This link of a painting robot joins the elbow's roll joint to a wrist that tilts inside it. Origin on the tilt axis; x toward the elbow, y along the tilt axis.
- Wrist: 70 mm wide, centred, its corners sweeping a 75 mm radius through ±135°. Its nose, 82 mm across and 115 mm long, points away from the elbow at 0°.
- Tilt gearbox: seat at y = −57, 79 mm flange, 63 mm body, eight M4 on 71 mm.
- Opposite it, a hollow hub: seat at y = 52, 55 mm spigot, 73 mm flange, four M3 on 65 mm.
- Motor: 40 mm square, 112 mm long, parallel to y at x = 120; two M3 screws at x = 87, z = ±26, y = −57.
- Elbow end: face at x = 265, 72 mm spigot, eight M4 on 83 mm. A 4 mm pin on the same circle, at z = −41.5, reaches 3 mm into your face.
- A driver must reach eight M4 socket screws on a 44 mm circle about the x axis, beyond the elbow end, from the wrist side.
- Cables pass from the elbow end to the hub. On the hub's side, M4 screws at y = 58 hold their clip (x = 43, z = 13), two earth terminals (x = 58, z = ±32) and a plug bracket (x = 92, z = ±25). Removable covers will follow your outline.
- Load: 5 kg at 165 mm beyond the tilt axis, plus a 2.6 kg wrist. Paint mist; 200 a year.

A wrist held from both sides and a round joint behind it give a fork that runs into a tube. Sand-cast A356 makes this hollow shape in one piece at 200 a year.

The fork's cheeks stand 36.5 mm from the middle, 1.5 mm clear of the wrist. The root between the arms starts about 87 mm from the tilt axis and is rounded, so the wrist's corners pass, and its nose at ±135° too. Both sides are open bays, which let motor, belt and cables in. Raised bosses in them carry the gearbox, hub and motor seats.

The neck is a 94 mm tube with a 5 mm wall. It sees about 34 N m, or 1.2 MPa, so pouring sets the wall, not strength.

The screws beyond the elbow end span 44 + 7 = 51 mm over their heads. A 52 mm port through the root gives a straight driver its way before motor and wrist go in, as both stand across it, and can be capped afterwards. The two cheek bores, the seats and the neck's end are machined from 2.5 mm of stock.

The part in build123d (millimetres):

```python
"""Forearm."""

import math
from collections import namedtuple
from functools import cache
from build123d import *

DRAFT = 1.1  # on every casting, from its parting
SLOPE = math.tan(math.radians(DRAFT))
STOCK = 2.5  # left on cast faces that are machined
LEAD = 0.5  # lead-in chamfers
MARK_D, MARK_DEEP = 3, 2  # zero marks: a pair across each joint, in line at zero, for a two-pin gauge
PITCH = {3: 0.5, 4: 0.7, 5: 0.8, 6: 1.0, 12: 1.0}
POINT, JIG_POINT = math.tan(math.radians(20)), math.tan(math.radians(31))  # of a 140 and a 118 degree drill
Gear = namedtuple("Gear", "size ratio od ft pcd n m body outz outd opcd on om pin back ind ipcd im inz bore rated tilt grams")
GEAR_20 = Gear(20, 50, 90, 8, 81, 8, 4, 70, 33, 58, 44, 8, 4, 4, 72, 32, 26.5, 3, 18, 21, 33, 187, 1100)
GEAR_17 = Gear(17, 50, 79, 8, 71, 8, 4, 63, 24, 50, 38, 6, 4, 3, 48, 32, 26.5, 3, 6, 19, 21, 124, 620)
PIN_SHORT = 3
Motor = namedtuple("Motor", "watts w length flange pilot pcd holes m shaft reach key torque grams cable")
MOTOR_150 = Motor(150, 40, 112, 5, 30, 46, 2, 4, 8, 25, 3, 0.48, 740, 5)
MOTOR_100 = Motor(100, 40, 100, 5, 30, 46, 2, 4, 8, 25, 3, 0.32, 620, 5)
Tooth = namedtuple("Tooth", "high r blend")  # the round HTD tooth or groove, and the radius that leads into it
Belt = namedtuple("Belt", "pitch w land back tooth groove hub rim")
HTD_3 = Belt(3, 9, 0.38, 0.85, Tooth(1.17, 0.87, 0.26), Tooth(1.28, 0.97, 0.3), 6, 1)
Wheel = namedtuple("Wheel", "gear belt teeth track top")  # pulleys on the reducers; track: the belt's middle
WHEEL_WRIST = Wheel(GEAR_20, HTD_3, 40, 6, 11.5)
Pinion = namedtuple("Pinion", "motor belt teeth hub_d m")  # pulleys on the motors
PINION_150 = Pinion(MOTOR_150, HTD_3, 26, 18, 3)
Plate = namedtuple("Plate", "motor t length width m slots")  # motor plates; -x is toward the reducer
PLATE_100 = Plate(MOTOR_100, 5, 40, 40, 3, [(-33, -26), (-33, 26)])  # for the 40 mm frame
Hub = namedtuple("Hub", "d od b track seal_od seal flange pcd n m t bore seat face start")  # the hollow hub opposite the tilt gearbox
HUB_J5 = Hub(50, 62, 6, 55, 65, 5, 73, 65, 4, 3, 4, 44, 52, 35, 45)
RING_X = 265
NECK_R, NECK_BORE, NECK_PCD, NECK_N = 47, 72, 83, 8
SWELL_R, SWELL_X = 60, (130, 200, 212, 226)  # where the round root starts, is full, falls, and meets the neck
FORK_R, FORK_H, FORK_Y, FORK_GAP, CHEEK_Y, ROOT_X, FORK_END = 55, 48, 69, 43, 36.5, 135, 204
TAIL_X, TAIL_ANGLE, TAIL_L = 162, 26.5, 43  # the covers' seats turn inward here
FORE_WALL, FORE_FLOOR, J5_SEAT, FORE_ROOM_X = 4.5, 48, 57, 178
FLANK_SCREWS = [(-48, 0), (92, 41), (92, -41)]
TAIL_SCREWS = [(30, 40), (30, -40)]
FORE_CLIP = (43, 13)
FORE_CLIP_Y = 58
FORE_EARTH = [(58, -32), (58, 32)]
PORT_X = 88
PORT_D = 52
PORT_BOSS = 58
PORT_L = 9
RING_PIN = 4
PLUGS_X = 74
PLUGS_SCREWS = [(-25, 18), (25, 18)]
X, Y, Z = Vector(1, 0, 0), Vector(0, 1, 0), Vector(0, 0, 1)
UP, DOWN = (Align.CENTER, Align.CENTER, Align.MIN), (Align.CENTER, Align.CENTER, Align.MAX)


def frame(at, z, x=None):
    return Plane(at, x_dir=x, z_dir=z).location


def spot(place, x=0, y=0, z=0):
    return (place * Pos(x, y, z)).position


def normal(place):
    return Plane(place).z_dir


def circle(place, pcd, n, z=0, start=0):
    return [spot(place * Rot(0, 0, start + 360 * k / n), pcd / 2, 0, z) for k in range(n)]


def side(y):
    """The sketch plane at y, with the link's x and z in it."""
    return Plane.XZ.offset(-y)


def on_side(y, points):
    return [Vector(u, y, v) for u, v in points]


Bore = namedtuple("Bore", "at way d depth lead", defaults=(0,))
Tapped = namedtuple("Tapped", "spots way m depth through", defaults=(False,))
Reamed = namedtuple("Reamed", "spots way d depth")
Marked = namedtuple("Marked", "spots way d depth", defaults=(MARK_D, MARK_DEEP))


def facing(at, way, d, height=STOCK + 0.5):
    """A round face machined at the given place."""
    return Bore(at + way * height, way, d, height)


def turned(profile):
    """A solid about z from (diameter, z) corners."""
    with BuildPart() as solid:
        with BuildSketch(Plane.XZ):
            with BuildLine():
                Polyline([(d / 2, z) for d, z in profile], close=True)
            make_face()
        revolve(axis=Axis.Z)
    return solid.part


def cut(*features):
    """Takes bores and holes out of the part being built."""
    for f in features:
        if isinstance(f, Bore):
            mouth = [(f.d + 2 * f.lead, 0), (f.d, -f.lead)] if f.lead else [(f.d, 0)]
            profile = [*mouth, (f.d, -f.depth), (0, -f.depth)]
        elif isinstance(f, Tapped) and not f.through:
            core, low = f.m - PITCH[f.m], f.depth + 3 * PITCH[f.m]
            profile = [(f.m, 0), (f.m, -f.depth), (core, -f.depth), (core, -low), (0, -low - core / 2 * POINT)]
        elif isinstance(f, Marked):
            profile = [(f.d, 1), (f.d, -f.depth), (0, -f.depth - f.d / 2 * JIG_POINT)]
        elif isinstance(f, Reamed):
            low = f.depth + 1
            profile = [(f.d, 0), (f.d, -f.depth), (f.d - 0.2, -f.depth), (f.d - 0.2, -low), (0, -low - (f.d - 0.2) / 2 * POINT)]
        else:
            d = f.m if isinstance(f, Tapped) else f.d
            sunk = [(f.sink_d, f.sink), (f.sink_d, 0)] if getattr(f, "sink", 0) else []
            profile = [*sunk, (d, 0), (d, -f.depth), (0, -f.depth)]
        with Locations(*[frame(p, f.way) for p in ([f.at] if isinstance(f, Bore) else f.spots)]):
            add(turned([(0, profile[0][1]), *profile]), mode=Mode.SUBTRACT)


def drafted(sketch, half):
    """A prism along y that has the sketch's size at both ends and is widest at the parting, y = 0."""
    with BuildPart() as prism:
        widest = offset(sketch, half * SLOPE, kind=Kind.INTERSECTION, mode=Mode.PRIVATE).face()
        extrude(widest if widest.normal_at().Z > 0 else -widest, amount=half, taper=DRAFT)
        mirror(about=Plane.XY)
    return prism.part.rotate(Axis.X, 90)


Drive = namedtuple("Drive", "seat turn gear wheel pinion plate teeth motor_z")


def near(y, z=0):
    return frame((0, -y, z), Y, X)


DRIVE_J5 = Drive(near(J5_SEAT), 0, GEAR_17, WHEEL_WRIST, PINION_150, PLATE_100, 113, 0)


def pitch_r(pulley):
    return pulley.teeth * pulley.belt.pitch / (2 * math.pi)


def centres(drive):
    """The distance between the pulleys that the belt's length gives."""
    r1, r2, c = pitch_r(drive.wheel), pitch_r(drive.pinion), 100
    for _ in range(20):
        a = math.asin((r1 - r2) / c)
        c = (drive.teeth * drive.wheel.belt.pitch - r1 * (math.pi + 2 * a) - r2 * (math.pi - 2 * a)) / (2 * math.cos(a))
    return c


def motor_frame(drive):
    """The motor's face, z along its shaft."""
    return drive.seat * Rot(0, 0, drive.turn) * Pos(centres(drive), 0, drive.motor_z) * Rot(0 if drive.motor_z else 180, 0, 0)


def slots(drive, z=0):
    return [spot(motor_frame(drive), x, y, z) for x, y in drive.plate.slots]


def flange_threads(drive, z, way, depth, through=False):
    return Tapped(circle(drive.seat, drive.gear.pcd, drive.gear.n, z), way, drive.gear.m, depth, through)


def far(hub, z=0):
    """A hub's frame in its fork, z inward."""
    return frame((0, hub.seat, z), -Y, X)


def hub_seat(hub, z, wall):
    return (facing(Vector(0, hub.seat, z), Y, hub.flange + 3), Bore(Vector(0, hub.seat, z), Y, hub.track, wall, 1),
            Tapped(circle(far(hub, z), hub.pcd, hub.n, start=hub.start), Y, hub.m, hub.m + 4.2))


def boss_roots(bay, wall, screws, r):
    """The corners where screw bosses meet the wall of a bay."""
    return [v for v in bay.vertices() if wall.distance_to(v) < 0.01 and min(abs((Vector(v) - Vector(s)).length - r) for s in screws) < 0.01]


def flank(way):
    """A cover's seat on the forearm, z outward."""
    return frame((0, way * FORK_Y, 0), way * Y, X)


TAIL = Pos(TAIL_X, 0, 0) * Rot(0, TAIL_ANGLE, 0)  # the slanted part of that seat
FORE_J5_FACE = facing(-Y * J5_SEAT, -Y, GEAR_17.od + 3)
FORE_J5_BORE = Bore(-Y * J5_SEAT, -Y, GEAR_17.body, J5_SEAT - CHEEK_Y, LEAD)
FORE_J5_GEAR = flange_threads(DRIVE_J5, 0, -Y, 9.5)
FORE_PLATE = Tapped(slots(DRIVE_J5), -Y, PLATE_100.m, 7.5)
FORE_PADS = [facing(p, -Y, 14) for p in FORE_PLATE.spots]
FORE_HUB = hub_seat(HUB_J5, 0, HUB_J5.seat - CHEEK_Y)
PLUG_SEAT = frame((PLUGS_X, FORE_CLIP_Y, 0), Y, Z)
FORE_LOOM = Tapped(on_side(FORE_CLIP_Y, [FORE_CLIP, *FORE_EARTH]) + [spot(PLUG_SEAT, *p) for p in PLUGS_SCREWS], Y, 4, 8.5)
FORE_LOOM_PADS = [facing(p, Y, 14) for p in FORE_LOOM.spots]
FORE_COVER = {way: Tapped([spot(flank(way), *p) for p in FLANK_SCREWS], way * Y, 3, 7.5) for way in (-1, 1)}
FORE_TAIL = {way: Tapped([spot(flank(way) * TAIL, *p) for p in TAIL_SCREWS], normal(flank(way) * TAIL), 3, 7.5) for way in (-1, 1)}
NECK = frame(X * RING_X, X, Z)
FORE_NECK_BORE = Bore(X * RING_X, X, NECK_BORE, 5, LEAD)
FORE_NECK = Tapped(circle(NECK, NECK_PCD, NECK_N, start=180 / NECK_N), X, 4, 9.5)
FORE_DOWEL = Reamed([spot(NECK, -NECK_PCD / 2)], X, RING_PIN, PIN_SHORT + 0.5)
FORE_PORT = Bore(X * PORT_X, -X, PORT_D, PORT_L + 4)
FORE_MARK = Marked([Vector(0, FORK_GAP + 3, -FORK_R)], -Z)


def keyhole(r, half, end, corner=8):
    """A round end at the wrist with a straight shank toward the elbow."""
    with BuildSketch() as outline:
        Circle(r)
        Rectangle(end, 2 * half, align=(Align.MIN, Align.CENTER))
        fillet(outline.vertices().filter_by(lambda v: 0 < v.X < end - 1 and abs(v.Y) > 1), 75 - r)
        fillet(outline.vertices().group_by(Axis.X)[-1], corner)
    return outline.sketch


def over_seat(height, length=TAIL_L + 1):
    """All that lies more than height above a cover's seat, in the seat's frame."""
    shift = height * math.tan(math.radians(TAIL_ANGLE / 2))
    end, top = spot(TAIL, length, 0, height), spot(TAIL, length, 0, 60)
    with BuildPart() as room:
        with BuildSketch(Plane.XZ):
            Polygon((-80, height), (TAIL_X + shift, height), (end.X, end.Z), (top.X, top.Z), (top.X, 60), (-80, 60), align=None)
        extrude(amount=80, both=True)
    return room.part


def swell(inset, neck_end):
    start, full, fall, foot = SWELL_X
    with BuildPart() as root:
        with BuildSketch():
            with BuildLine():
                Polyline((foot - inset / 2, NECK_R - inset), (neck_end, NECK_R - inset), (neck_end, 0), (start, 0), (start, FORK_H - 3 - inset))
                Spline((start, FORK_H - 3 - inset), (full, SWELL_R - inset), tangents=((1, 0.15), (1, 0)))
                Line((full, SWELL_R - inset), (fall - inset / 2, SWELL_R - inset))
                RadiusArc((fall - inset / 2, SWELL_R - inset), (foot - inset / 2, NECK_R - inset), 16)
            make_face()
        revolve(axis=Axis.X)
    return root.part


@cache
def fore_body():
    with BuildPart() as body:
        add(drafted(keyhole(FORK_R - 0.4, FORK_H - 0.4, FORK_END), FORK_Y + STOCK))
        add(swell(0, RING_X + 10))
        for way in (-1, 1):
            add(flank(way) * over_seat(STOCK, TAIL_L - STOCK), mode=Mode.SUBTRACT)
        for way in (-1, 1):
            split(bisect_by=Plane((RING_X + STOCK, way * NECK_R, 0), z_dir=(1, way * SLOPE, 0)), keep=Keep.BOTTOM)
    return body.part


def port_boss():
    # the wall round the port in the root
    with BuildPart() as boss:
        with Locations(frame(X * PORT_X, X)):
            Cylinder(PORT_BOSS / 2, PORT_L, align=UP)
    return boss.part


@cache
def fore_gap():
    """The room between the fork's arms."""
    with BuildPart() as room:
        with BuildSketch(Plane.XZ):
            with Locations((ROOT_X - 3, 0)):
                Rectangle(ROOT_X + FORK_R + 17, 2 * FORK_R + 40, align=(Align.MAX, Align.CENTER))
            with Locations((ROOT_X, 0)):
                Circle(FORK_H, mode=Mode.SUBTRACT)
        extrude(amount=FORK_GAP, both=True)
        for way in (-1, 1):  # cheeks
            with Locations(frame(way * Y * CHEEK_Y, way * Y)):
                Cone(FORK_R - 1.5, FORK_R + 1.5, FORK_GAP - CHEEK_Y, align=UP, mode=Mode.SUBTRACT)
        add(port_boss(), mode=Mode.SUBTRACT)
        with Locations(frame(X * PORT_X, X)):  # the port is cored, with a lead-in
            add(turned([(0, -3), (PORT_BOSS, -3), (PORT_BOSS, 0), (PORT_D + 2, 0), (PORT_D - 2 * STOCK, 3.5), (PORT_D - 2 * STOCK, PORT_L), (0, PORT_L)]))
    return room.part


def fore_bay():
    # the opening under a forearm cover
    plain = keyhole(FORK_R - FORE_WALL, FORK_H - FORE_WALL, FORE_ROOM_X)
    with BuildSketch() as bay:
        add(plain)
        with Locations(*FLANK_SCREWS):
            Circle(6, mode=Mode.SUBTRACT)
        fillet(boss_roots(bay, plain.wire(), FLANK_SCREWS, 6), 3)
    return bay.sketch


@cache
def fore_room():
    # the bays under the covers, and the hollow of root and neck
    with BuildPart() as root:
        add(swell(FORE_WALL + 0.5, RING_X - 16))
        for way in (-1, 1):
            add(flank(way) * over_seat(-7, 70), mode=Mode.SUBTRACT)
        with Locations(*[frame(p, f.way) for f in FORE_TAIL.values() for p in f.spots]):
            Cylinder(6, 13, align=DOWN, mode=Mode.SUBTRACT)
        with Locations(frame(X * FORE_ROOM_X, X)):
            Cylinder(NECK_BORE / 2 - STOCK, RING_X - FORE_ROOM_X + 15, align=UP)
    with BuildPart() as room:
        for way in (-1, 1):
            extrude(side(way * FORE_FLOOR) * fore_bay(), amount=FORK_Y - FORE_FLOOR + 15, dir=way * Y)
        with BuildSketch(Plane.XZ):
            with Locations((ROOT_X, 0)):
                Circle(FORK_H - FORE_WALL - 0.5)
                Rectangle(FORE_ROOM_X - ROOT_X - 2, 2 * (FORK_H - FORE_WALL - 0.5), align=(Align.MIN, Align.CENTER))
        extrude(amount=FORE_FLOOR, both=True)
        add(root.part)
        add(port_boss(), mode=Mode.SUBTRACT)
        bosses = [(FORE_J5_FACE, GEAR_17.od / 2 + 0.5), (FORE_HUB[0], HUB_J5.flange / 2 + 1)] + [(pad, 5.5) for pad in FORE_PADS + FORE_LOOM_PADS]
        for face, r in bosses:
            with Locations(frame(face.at + face.way * (STOCK - face.depth), face.way)):
                Cylinder(r, abs(face.at.Y) - FORK_GAP - 1, align=DOWN, mode=Mode.SUBTRACT)
        for bore in (FORE_J5_BORE, FORE_HUB[1]):
            with Locations(frame(bore.at + bore.way * 5, bore.way)):
                Cylinder(bore.d / 2 - STOCK, bore.depth + 5, align=DOWN)
    return room.part


with BuildPart() as fore:
    add(fore_body())
    add(fore_gap(), mode=Mode.SUBTRACT)
    add(fore_room(), mode=Mode.SUBTRACT)
    add([flank(way) * over_seat(0) for way in (-1, 1)], mode=Mode.SUBTRACT)  # cover seats
    split(bisect_by=Plane.YZ.offset(RING_X), keep=Keep.BOTTOM)  # end of the neck
    cut(FORE_J5_FACE, FORE_J5_BORE, FORE_J5_GEAR, *FORE_PADS, FORE_PLATE, *FORE_HUB, *FORE_LOOM_PADS, FORE_LOOM)
    cut(*FORE_COVER.values(), *FORE_TAIL.values(), FORE_NECK_BORE, FORE_NECK, FORE_DOWEL, FORE_PORT, FORE_MARK)

result = fore.part
```
